Job: close the wrist end of a robot arm's hollow upper link, round the turning wrist hub. Masks travel close above, so particles from bearings and belt must stay inside. Clean air falls on the part, and it is wiped with isopropanol.

Positions are from the wrist axis and from the link's top face.

- Link: 62 mm wide, rounded at 31 mm radius about the axis, walls 4 mm thick. Two M2.5 threads lie 24 mm toward the elbow, 26.5 mm either side of the middle.
- Wrist hub: a 44 mm neck passes up through the part. Round it a rib, 50 to 53 mm in diameter, stands 1 mm above the link's top face. Keep 0.5 mm from both.
- Belt cover: it closes the rest of the link from 43 mm toward the elbow. Its tongue, 3 mm long and 1.4 mm thick, slides in under this part.
- Wrist plate: 80 mm wide, turning 5 mm above the link's top face.

It carries no load. Make 200 a year, without moulds.

With the wrist plate turning 5 mm above the link, a 3 mm lid leaves a 2 mm gap.

That thickness has to hold a labyrinth. The hole is 45 mm, 0.5 mm clear of the neck. A groove in the underside, 49 to 54 mm in diameter and 1.5 mm deep, takes the hub's rib with 0.5 mm on each side and above it. Particles must go up and over the rib to get out, and nothing rubs.

Outside the groove only 4 mm of rim is left at the rounded end. A countersunk M2.5 head is 5.6 mm wide, so no screw fits there. Both screws sit toward the elbow, where the link's sides run on.

The seam lies 43 mm out, 3 mm beyond the wrist plate's edge with the arm folded. There the underside is cut back 3 mm long and 1.5 mm deep for the cover's tongue.

I mill it from 6061-T6, round the top edge to 1.5 mm, polish it and plate it with nickel, so that a wipe meets a rounded rim and no bare aluminium.

The model, in CadQuery:

```python
"""Upper lid."""

import cadquery as cq

UPPER_R, UPPER_LID = 31, 3
LID_EDGE = 1.5
LID_INSET = 4.5
LID_SPLIT = -43
LID_LAP = (3, 1.5)
WRIST_HUB_D = 44
MAZE_GAP, MAZE_LIP, MAZE_RIB, MAZE_DEPTH = 0.5, 2, 1.5, 1.5  # labyrinth round the wrist hub: the hub's rib runs in a groove of this lid
SCREW_D = 2.5
CLEAR = 2.9

# Lid screws just inside the link's outline: a pair along its sides
UPPER_LID_SPOTS = [(-24, s * (UPPER_R - LID_INSET)) for s in (-1, 1)]

# Outline with a rounded upper edge, left sharp at the split
lid = (
    cq.Workplane("XY")
    .moveTo(LID_SPLIT, -UPPER_R)
    .lineTo(0, -UPPER_R)
    .threePointArc((UPPER_R, 0), (0, UPPER_R))
    .lineTo(LID_SPLIT, UPPER_R)
    .close()
    .extrude(UPPER_LID)
    .faces(">Z")
    .edges("not <X")
    .fillet(LID_EDGE)
)

# Countersunk clearance holes
lid = (
    lid.workplane(origin=(0, 0, UPPER_LID))
    if False
    else lid.copyWorkplane(cq.Workplane("XY", origin=(0, 0, UPPER_LID)))
)
lid = lid.pushPoints(UPPER_LID_SPOTS).cskHole(CLEAR, 2 * 1.12 * SCREW_D, 90)

# Lap under the split end
lap = cq.Workplane("XY", origin=(LID_SPLIT, 0, 0)).box(
    LID_LAP[0], 4 * UPPER_R, LID_LAP[1], centered=(False, True, False)
)

# Bore for the wrist hub and the labyrinth groove round it
bore = cq.Workplane("XY").circle(WRIST_HUB_D / 2 + MAZE_GAP).extrude(UPPER_LID)
groove_r = WRIST_HUB_D / 2 + MAZE_GAP + MAZE_LIP
groove = (
    cq.Workplane("XY")
    .circle(groove_r + MAZE_RIB + 2 * MAZE_GAP)
    .circle(groove_r)
    .extrude(MAZE_DEPTH)
)

result = lid.cut(lap).cut(bore).cut(groove)
```
